An underwater vehicle is trimmed in the pool by adding or removing equal weights from outside, in two open wells in its belly. Design the weight.

- Each takes 0.2 kg off the lift in sea water, within 5%.
- Five must stack in a well, in no more than 25 mm of height.
- The well measures 83 mm fore and aft by 79 mm across, with corners of 9.5 mm radius.
- Two M5 studs hang down in it, 28.7 mm to each side of the centre, on the crosswise centreline. A lock nut on each holds the stack.
- The weights are handled with wet hands and stay in sea water.
- 200 a year.

Lead would be smaller, but it is soft under a lock nut and unpleasant to handle. Steel plate fits the room, and 316 needs no coating that the studs could scrape off.

Five in 25 mm means at most 5 mm each, so I take 4.76 mm plate, and the stack is 23.8 mm. An outline of 80 by 76 mm leaves 1.5 mm all round in the well. The corners have an 8 mm radius, which clears the well's own and is kind to fingers.

Two 5.5 mm holes slide over the studs. Everything is one flat outline, so the laser finishes the shape, and tumbling takes off the burr.

The plate has 28.5 cm³. It weighs 228 g, displaces 29 g of sea water and so counts 0.199 kg.

The part in CadQuery (millimetres):

```python
"""Trim weight."""

import cadquery as cq

RAIL_Y = 28.7
WEIGHT = (80, 76, 4.76)
SIDES = (-1, 1)

result = (
    cq.Workplane("XY")
    .box(*WEIGHT, centered=(True, True, False))
    .edges("|Z")
    .fillet(8)
    .faces(">Z")
    .workplane(origin=(0, 0, 0))
    .pushPoints([(0, s * RAIL_Y) for s in SIDES])
    .hole(5.5)
)
```
